**Job:** lead 40 A from a breaker's bimetal to its wire terminal, and let a screw adjust the bimetal's position.

**Interfaces,** as distances from the breaker's back / load end:

- Terminal: a lug with a window 6.4 mm wide, from 29.5 to 37.5 / 4.1 to 14.1 mm. A screw presses the wire, up to 5.9 mm thick, against this part and the window's back wall with 3.3 kN.
- Case: can grip the part from the lug up to 35 / 20 mm, to keep wire forces from the setting.
- Adjusting screw: M2.5 × 6, along the breaker's length at 47.2 mm from the back. Its head bears at 16.8 mm from the load end on a wall 1.5 mm thick and pulls toward that end.
- Bimetal: 6.4 mm wide, brazed on from 55 to 60.5 / 26.5 mm. A hook on its free end acts about 14 mm from the back and needs 0.3 mm of adjustment.

**Room:** walls 9.7 mm apart.

**Volume:** 1,200,000 a year.

This conductor is also a spring, because the adjusting screw keeps it bent for good. The screw pulls 12.2 mm from where the case lets go. There, 0.1 mm of pull takes about 36 N and gives 36 × 12.2 / (6.2 × 1.5² / 6) = 190 MPa. The root is made 1.3 degrees high, and the screw pulls it level with about 0.18 mm, or 350 MPa. Soft copper would yield, so I use aged CuCr1Zr, 1.5 mm thick, from a progressive die. It is tinned except where the bimetal is brazed.

Each 0.1 mm also tilts the root and moves the bimetal's hook by about 0.3 mm.

The strap is 6.2 mm wide to enter the lug's window, and leaves 8 − 1.5 = 6.5 mm for the wire. Its first bend forms a knee that the case grips, so pulling on the wire does not reach the adjustable part. Two more bends lift the root to the bimetal.

The screw's thread runs through a drawn collar, 2.6 mm long in all; the sheet alone would give 1.5 mm. Round it the strap widens to 7.6 mm, so with the collar's wall the section stays 9.3 mm², or 4.3 A/mm².

CAD program (CadQuery, mm):

```python
"""Load strap, drawn as fitted, with its root pulled level by the screw. It is made with the root 1.3 degrees high."""

import cadquery as cq

BIMETAL_X = (18.2, 60.5)
BIMETAL_Y = 26.5
STRAP_T = 1.5
STRAP_W = 6.2
STRAP_R = 1.2
STRAP_Y = 20
ADJUST = cq.Vector(47.2, 16.8)
ADJUST_D = 2.5
COLLAR = 1.1
LUG_AT = cq.Vector(26, 9.1)
LUG = (19, 10, 9.2)
LUG_BACK = 3.5
STRAP_X = LUG_AT.x + LUG_BACK + STRAP_T / 2
STEP_X = 53

# From the lug to the bimetal's root; the calibration screw bends it
half = STRAP_T / 2
inner = STRAP_R
outer = STRAP_R + STRAP_T
foot = LUG_AT.y - LUG[1] / 2
strap = (
    cq.Workplane("XY")
    .moveTo(STRAP_X - half, foot)
    .vLineTo(STRAP_Y + half - outer)
    .tangentArcPoint((outer, outer))
    .hLineTo(STEP_X - half - inner)
    .tangentArcPoint((inner, inner))
    .vLineTo(BIMETAL_Y - outer)
    .tangentArcPoint((outer, outer))
    .hLineTo(BIMETAL_X[1])
    .vLineTo(BIMETAL_Y - STRAP_T)
    .hLineTo(STEP_X + half + inner)
    .tangentArcPoint((-inner, -inner))
    .vLineTo(STRAP_Y - half + outer)
    .tangentArcPoint((-outer, -outer))
    .hLineTo(STRAP_X + half + inner)
    .tangentArcPoint((-inner, -inner))
    .vLineTo(foot)
    .close()
    .extrude(STRAP_W / 2, both=True)
)

# M2.5 in a drawn collar
adjust = cq.Workplane("XZ", origin=(ADJUST.x, STRAP_Y, 0))
pad = adjust.circle(3.8).extrude(STRAP_T / 2, both=True)
collar = adjust.circle((ADJUST_D + STRAP_T) / 2).extrude(-(STRAP_T / 2 + COLLAR))
bore = adjust.circle(ADJUST_D / 2).extrude(STRAP_T + COLLAR, both=True)

result = strap.union(pad).union(collar).cut(bore)
```
